- Closes the rear of a small servo motor over its encoder and brings in two cables from above.
- Datum: joint face with the rear plate, and shaft axis; depths run rearward.
- Plate: 40 mm square, spigot 34.8 × 3 mm with an O-ring, M2 threads at (±16.5, 16) and (±12.3, −16.4).
- Inside: a 29 mm board whose connector reaches 18.7 mm deep; loose wire loops around it.
- On top: a metal block, its underside 19 mm above the axis. Cable glands at depth 14.3, −4.3 across, and depth 9, +5.5 across, reach 0.6 mm below it in M8. Its M2.5 screws, at depth 14.9, −12.2 and depth 13.3, +12.2, reach 4.4 mm below it.
- Room: 40 mm square, 32 mm deep.
- Splashes and dust; about 95 °C inside; opened for service.
- 6,000 a year, at low cost.

The cover carries little load but has many openings, so it is moulded in glass-filled nylon. The core forms the round room and one slide forms the top with its ports.

It is 21 mm deep with a 1.8 mm back wall, which leaves 0.5 mm behind the connector. The mouth is 35 mm across for the plate's spigot and O-ring. Square outside and round inside would leave thick corners that sink, so four are cored from the back.

Nylon creeps under a screw head. The M2 holes are therefore 3.05 mm, for steel sleeves 17 mm long that take the clamp, with the heads sunk 4 mm.

The top has no draft, so the block sits level. Each 8.2 mm port has a 10.6 mm seat, 0.9 mm deep, for an O-ring. Block screws go into heat-set inserts in 3.1 mm holes, backed by pads inside the room. The lower corners are rebated, and two shallow pockets open at the upper front corners.

The part in CadQuery (millimetres):

```python
"""Rear cover.

The origin is on the shaft axis in the joint face; y is up, depth runs toward -z, and +x (across) is to the left seen from behind.
Stations are measured along the shaft from the motor's front mounting face, negative rearward; the joint face is at -68.
"""

import math
import cadquery as cq

FLANGE_T, BODY_L, PLATE_T, COVER_L = 8.5, 54.5, 5, 21
BODY_AT = -FLANGE_T
PLATE_AT = BODY_AT - BODY_L
COVER_AT = PLATE_AT - PLATE_T
LEAD = 0.3
REAR_BORE = 35
COVER_HALF, COVER_TOP, COVER_BOTTOM, COVER_DRAFT = 19.8, 19, -19.7, 0.8
REBATE_X, REBATE_Y = 15.7, -12.4
COVER_R, REBATE_R, COVER_EDGE = 1.8, 1, 0.9
POCKET_X, POCKET_L, POCKET_FLOOR, POCKET_R = (11.6, 18), 5.3, 15, 0.6
COVER_WALL, ROOM_D, MOUTH_L = 1.8, 34, 3.3
CORING_R, CORING_X, CORING_Y, CORING_TIP = 18.5, 18.2, (-10.8, 12.5), 0.8  # four corners are cored from the back, and drain there
NICHE_W, NICHE_H, NICHE_L = 1.8, 2.3, 10  # cores the wall behind each pocket, level with its floor
COVER_SLEEVE = (3, 17)
COVER_CLEAR, COVER_BORE, COVER_SUNK = COVER_SLEEVE[0] + 0.05, 4.1, COVER_L - COVER_SLEEVE[1]
COVER_SCREWS = [(s * x, y) for x, y in ((16.5, 16), (12.3, -16.4)) for s in (1, -1)]
INSERT_D = 3.5
INSERT_HOLE = 3.1
INSERT_DEEP = 5
PAD_R, PAD_FROM, PAD_CORE, PORT_D = 16, 10.5, (13, 17.1), 8.2  # a pad in the room backs each insert, and is cored behind it
PORT_SEAT_D = 10.6
PORT_SEAT_DEEP = 0.9
DRAFT = 1
GLANDS = [(-82.3, -4.3), (-77, 5.5)]  # encoder, power
BLOCK_SCREWS = [(-82.9, -12.2), (-81.3, 12.2)]


def on_cover(places):
    """(station, across) places in the plane of the cover's top."""
    return [(across, station - COVER_AT) for station, across in places]


ROOM_L = COVER_L - COVER_WALL
ROOM_END = ROOM_D - 2 * (ROOM_L - MOUTH_L) * math.tan(math.radians(DRAFT))
COVER_ROOM = [(0, 0), (REAR_BORE + 2 * LEAD, 0), (REAR_BORE, -LEAD), (REAR_BORE, -MOUTH_L), (ROOM_D, -MOUTH_L),
              (ROOM_END, COVER_EDGE - ROOM_L), (ROOM_END - 2 * COVER_EDGE, -ROOM_L), (0, -ROOM_L)]


def drafted_block(half, bottom, top):
    """A block that narrows from the joint face to the back."""
    return (
        cq.Workplane("XY")
        .center(0, (bottom + top) / 2)
        .rect(2 * half, top - bottom)
        .extrude(-COVER_L, taper=COVER_DRAFT)
    )


def corner_core(x, y, depth):
    """A three-cornered core between the round room and the cover's walls."""
    section = (
        cq.Sketch()
        .push([(x / 2, y / 2)])
        .rect(abs(x), abs(y))
        .reset()
        .circle(CORING_R, mode="s")
        .reset()
        .vertices()
        .fillet(CORING_TIP)
        .reset()
    )
    return cq.Workplane("XY", origin=(0, 0, -COVER_L)).placeSketch(section).extrude(depth, taper=0.55 * DRAFT)


def cover_room():
    room = (
        cq.Workplane("XZ")
        .polyline([(d / 2, z) for d, z in COVER_ROOM])
        .close()
        .revolve(360, (0, 0, 0), (0, 1, 0))
    )
    pad_l = COVER_L - PAD_FROM
    spread = 2 * pad_l * math.tan(math.radians(DRAFT))  # the pads are widest at the back
    pad = (
        cq.Workplane("XY", origin=(0, 0, -COVER_L))
        .center(PAD_R + COVER_WALL, 0)
        .rect(2 * COVER_WALL + spread, 3 * INSERT_D + spread)
        .extrude(pad_l, taper=DRAFT)
    )
    for _, x in BLOCK_SCREWS:
        angle = math.degrees(math.atan2(COVER_TOP - INSERT_DEEP, x))
        room = room.cut(pad.rotate((0, 0, 0), (0, 0, 1), angle))
    return room


# the top stays level for the gland block
cover = (
    drafted_block(COVER_HALF, REBATE_Y, COVER_TOP + 2)
    .intersect(cq.Workplane("XY").box(3 * COVER_HALF, 2 * COVER_TOP, 3 * COVER_L))
    .union(drafted_block(REBATE_X, COVER_BOTTOM, 0))
)
cover = (
    cover.edges()
    .filter(lambda e: e.BoundingBox().zlen > 0.9 * COVER_L and e.Center().y < 0)
    .fillet(REBATE_R)
)
cover = (
    cover.edges()
    .filter(lambda e: e.BoundingBox().zlen > 0.9 * COVER_L and e.Center().y > 0.9 * COVER_TOP)
    .fillet(COVER_R)
)
cover = cover.faces("<Z").edges().fillet(COVER_EDGE)

cover = cover.cut(cover_room())
for s in (1, -1):
    for y in CORING_Y:
        cover = cover.cut(corner_core(s * CORING_X, y, ROOM_L))
for x, z in on_cover(BLOCK_SCREWS):
    cover = cover.cut(corner_core(math.copysign(PAD_CORE[0], x), PAD_CORE[1], COVER_L + z - INSERT_D))

wide, middle = POCKET_X[1] - POCKET_X[0], sum(POCKET_X) / 2
pockets = (
    cq.Workplane("XY")
    .pushPoints([(s * middle, POCKET_FLOOR + COVER_TOP / 6) for s in (1, -1)])
    .rect(wide, COVER_TOP / 3)
    .extrude(-POCKET_L, taper=DRAFT)
    .faces("<Z")
    .edges("|Y")
    .fillet(POCKET_R)
)
niches = (
    cq.Workplane("XY")
    .pushPoints([(s * (POCKET_X[0] + NICHE_W / 2), POCKET_FLOOR + NICHE_H / 2) for s in (1, -1)])
    .rect(NICHE_W, NICHE_H)
    .extrude(-NICHE_L, taper=DRAFT)
)
cover = cover.cut(pockets.union(niches))

screw_bores = (
    cq.Workplane("XY", origin=(0, 0, -COVER_L))
    .pushPoints(COVER_SCREWS)
    .circle(COVER_BORE / 2)
    .extrude(COVER_SUNK, taper=DRAFT / 2)
)
screw_holes = (
    cq.Workplane("XY", origin=(0, 0, COVER_SUNK - COVER_L))
    .pushPoints(COVER_SCREWS)
    .circle(COVER_CLEAR / 2)
    .extrude(COVER_L - COVER_SUNK, taper=-0.55 * DRAFT)
)
cover = cover.cut(screw_bores).cut(screw_holes)

top = cq.Plane(origin=(0, COVER_TOP, 0), xDir=(1, 0, 0), normal=(0, -1, 0))
ports = cq.Workplane(top).pushPoints(on_cover(GLANDS)).circle(PORT_D / 2).extrude(COVER_TOP / 3, taper=DRAFT / 2)
port_seats = cq.Workplane(top).pushPoints(on_cover(GLANDS)).circle(PORT_SEAT_D / 2).extrude(PORT_SEAT_DEEP)
inserts = cq.Workplane(top).pushPoints(on_cover(BLOCK_SCREWS)).circle(INSERT_HOLE / 2).extrude(INSERT_DEEP)
cover = cover.cut(ports).cut(port_seats).cut(inserts)

result = cover
```
